Inside a robot's wrist, this shaft carries the drive from a belt pulley to a mitre gear. Measure from the point where the two gear axes cross. The gear has a 10 mm bore, ends at 31 mm and has its M4 set screw at 26 mm; a 1 mm shim follows. Two ball bearings, 10 × 22 × 6 mm, start at 32 and 56 mm, with a lip seal for a 10 mm shaft from 39 to 46 mm. The pulley has an 8 mm bore, starts at 69 mm, is 20.2 mm long and has its set screw at 72.75 mm. A cover lies at 91.6 mm. Torque peaks at 0.9 N m, speed at 3,250 rpm, and the belt is allowed 150 N of side pull at 83 mm. 300 a year are needed.

One 10 mm diameter, from 13 to 62 mm, serves gear, shim, both bearings and seal. It is 0.01 mm oversize, so the inner rings are pressed on.

A 13 mm collar from 62 to 69 mm locates the outer bearing on one side and the pulley on the other. It is small enough to touch only the bearing's inner ring. The 8 mm end stops at 89 mm, 2.6 mm short of the cover.

Belt pull bends the 8 mm end most at the collar: 150 × 14 / 50.3 = 42 MPa. Heat-treated 42CrMo4 carries that with ample margin.

The shaft is turned from bar that is already heat-treated, as quenching it afterwards would spoil the pulley's close fit on the 8 mm end. Its 10 mm diameter is then plunge-ground to Ra 0.2 to 0.8 µm. Turning alone leaves a fine spiral that pumps grease past the seal's lip, and does not reliably hold a press fit of 0.01 mm. Two milled flats, 0.5 mm deep and 6 mm long, give the set screws a seat, and burrs there do not jam the bores.

CAD program (CadQuery, mm):

```python
"""Cross shaft."""

import cadquery as cq

LEAD = 0.5  # lead-in chamfer
GRIP = 0.01

FLAT = 0.5  # depth of the flat under a set screw
SLEEVE_END = 62
CROSS_D = 10
STUB_D = 8
MITRE_SCREW = 26
PULLEY_Y = 69


def cut_flat(body, d, z0, z1):
    tool = cq.Workplane("XY", origin=(d / 2 - FLAT, 0, z0)).box(d, 2 * d, z1 - z0, centered=(False, True, False))
    return body.cut(tool)


CROSS_FLATS = [(CROSS_D, MITRE_SCREW - 3, MITRE_SCREW + 3), (STUB_D, PULLEY_Y + 1, PULLEY_Y + 7)]

shaft = (
    cq.Workplane("XY", origin=(0, 0, 13))
    .circle((CROSS_D + GRIP) / 2)
    .extrude(SLEEVE_END - 13)
    .faces(">Z")
    .workplane()
    .circle(13 / 2)
    .extrude(PULLEY_Y - SLEEVE_END)
    .faces(">Z")
    .workplane()
    .circle((STUB_D - 0.01) / 2)
    .extrude(20)
    .faces("<Z or >Z")
    .edges()
    .chamfer(LEAD)
)
for flat in CROSS_FLATS:
    shaft = cut_flat(shaft, *flat)

result = shaft
```
